One key locks all drawers of a tool cabinet. The key turns a rod by half a turn, and this part must turn that into 8 mm of downward travel of an upright steel bar. At both ends the bar must stay put without a catch.

- Rod: 6 mm, horizontal, front to back, with a 2.5 mm cross hole 531 mm behind the cabinet's front; a 2.5 × 14 mm spring pin is at hand.
- Bar: about 8 N, a channel with a 2 mm web lying 538 to 540 mm behind the front and flanges 40 mm apart inside, pointing back. The window in the web will be cut to suit this part, at most 30 mm wide.
- Free room: 19 mm round the rod's axis, from 520 to 555 mm behind the front.
- Torque from the key: up to 1 Nm. No lubrication after assembly.
- 10 a year.

An eccentric disc does this without a catch: with 4 mm of offset, half a turn moves the bar 2 × 4 = 8 mm, and both ends are dead centres where the bar can't turn the rod back.

I saw it from 18 mm brass rod, which runs dry against the steel bar and needs no turning. The 6.1 mm bore is drilled 4 mm off centre and leaves 1.95 mm of wall on the thin side. A 16 mm disc would leave only 0.95 mm.

The disc is 18 mm long, from 526 to 544 mm behind the front, so it stands 12 mm before the bar's web and 4 mm behind it. The cross hole for the spring pin lies 5 mm from the front face, clear of the web. At 1 Nm the pin takes 1/0.006 = 167 N on each side. In turning, the disc sweeps 13 mm from the rod's axis, inside the free room.

The model, in OpenSCAD:

```openscad
// Lock cam, with the bar raised. The origin is on the rod's axis at the
// cabinet's front; Z points to the front and Y up, so DOWN here leads to the
// cabinet's back and BACK leads up.

$fn = 96;

ROD_D = 6;
ROD_PINS = [30, 531];
CAM_D = 18;
CAM_THROW = 4;
CAM_Y = [526, 544];  // half a turn lowers the lock bar by 8
CROSS_PIN = 2.5;
DOWN = [180, 0, 0];  // rotations that turn +Z to the way named
BACK = [-90, 0, 0];
eps = 0.01;

module rod(point, way, d, length) {
    translate(point)
        rotate(way)
            cylinder(d = d, h = length);
}

module drill(point, way, d, depth) {
    translate(point)
        rotate(way)
            translate([0, 0, -eps])
                cylinder(d = d, h = depth + 2 * eps);
}

module cam() {
    difference() {
        rod([0, CAM_THROW, -CAM_Y[0]], DOWN, CAM_D, CAM_Y[1] - CAM_Y[0]);
        drill([0, 0, -CAM_Y[0]], DOWN, ROD_D + 0.1, CAM_Y[1] - CAM_Y[0]);
        drill([0, CAM_THROW - CAM_D / 2, -ROD_PINS[1]], BACK, CROSS_PIN, CAM_D);
    }
}

cam();
```
